Needed: the tow pin of an automated vehicle, 500 a year. It rises 50 mm into a catch under a cart and pulls the cart.

Heights are from the pin's foot.
- Guides: two PTFE-lined bushes, 30 mm bore, 20 mm long. With the pin raised, their centres are at 16 and 62 mm.
- Catch: made for a 30 mm pin; the tip must be at 151 mm.
- Shock: 2 kN sideways at the raised tip, from any direction.
- Carriage below: a seat 30 mm wide and 3 mm deep, with holes for four M3 screws on a 23.5 mm circle at 45°.
- Lifting spring: 16 mm outside, pushing up from inside the pin. With the pin lowered it starts 9 mm below the foot and needs 106 mm of length.
- The spring carries the pin's weight, so keep it light.
- Dust, rubbing in the catch, no lubricant.

Bending at the upper bush sets the section: 2,000 N x 89 mm = 178 N m. The spring's bore is 17 mm wide, for 0.5 mm of clearance all round, and reaches 97 mm up (106 less 9). The raised pin is therefore hollow at that point. Its section modulus is still about 2,370 mm³, so the stress is 75 MPa.

C45 carries that easily, and it can be induction hardened against wear in the catch and the bushes. The outside is then ground to 29.95 mm, which leaves 0.05 mm of play and a smooth face for the PTFE.

The bore leaves a 6.5 mm wall at the foot, and the M3 threads lie in its middle, 7 mm deep. Hardening stops above them, so they stay soft enough to tap and not brittle.

The tip has a 1.5 mm chamfer to find the catch. The foot has a 0.5 mm lead-in for its seat.

The model, in OpenSCAD:

```openscad
// Pin.

$fn = 96;

TAP = 3;
CORE = 2.5;
TAP_RUN = 2.5;  // a blind hole is drilled this much deeper than it is tapped
DRILL_POINT = 118;
LEAD_IN = 0.5;
BASE_T = 5;
STROKE = 50;
PIN_D = 30;
PIN_TOP = 165;  // lowered
PIN_CHAMFER = 1.5;
PIN_PLAY = 0.05;  // in the bushes as fitted
PIN_BORE = 17;
PIN_SCREW_PCD = 23.5;
PIN_TAP = 7;
BRIDGE_Z = 79;
BRIDGE_T = 12;
BRIDGE_UNDER = BRIDGE_Z - BRIDGE_T / 2;
BUFFER_T = 6;
BUFFER_Z = BRIDGE_UNDER - BUFFER_T;
SPRING_FITTED = 106;
SLIDER_T = 10;
SLIDER_Z = BUFFER_Z - STROKE - SLIDER_T;
SEAT_DEPTH = 3;
PIN_Z = SLIDER_Z + SLIDER_T - SEAT_DEPTH;
PIN_L = PIN_TOP - PIN_Z;
PIN_BORE_DEPTH = BASE_T + SPRING_FITTED - PIN_Z;
eps = 0.01;

// Four places on a bolt circle, at 45 degrees to the axes.
module corners(circle) {
    for (k = [0:3])
        rotate([0, 0, 45 + 90 * k])
            translate([circle / 2, 0, 0])
                children();
}

function point_length(d) = d / 2 / tan(DRILL_POINT / 2);

// Drilled upwards from the face z = 0.
module tapped_hole(size, core, depth, run = TAP_RUN) {
    drilled = depth + run;
    rotate_extrude()
        polygon([
            [0, -eps],
            [size / 2, -eps],
            [size / 2, depth],
            [core / 2, depth],
            [core / 2, drilled],
            [0, drilled + point_length(core)]
        ]);
}

// A round body with a blind bore from below.
module pin_body() {
    r = (PIN_D - PIN_PLAY) / 2;
    bore = PIN_BORE / 2;
    rotate_extrude()
        polygon([
            [0, PIN_BORE_DEPTH],
            [bore, PIN_BORE_DEPTH],
            [bore, LEAD_IN],
            [bore + LEAD_IN, 0],
            [r - LEAD_IN, 0],
            [r, LEAD_IN],
            [r, PIN_L - PIN_CHAMFER],
            [r - PIN_CHAMFER, PIN_L],
            [0, PIN_L]
        ]);
}

module pin() {
    difference() {
        pin_body();
        corners(PIN_SCREW_PCD)
            tapped_hole(TAP, CORE, PIN_TAP);
    }
}

pin();
```
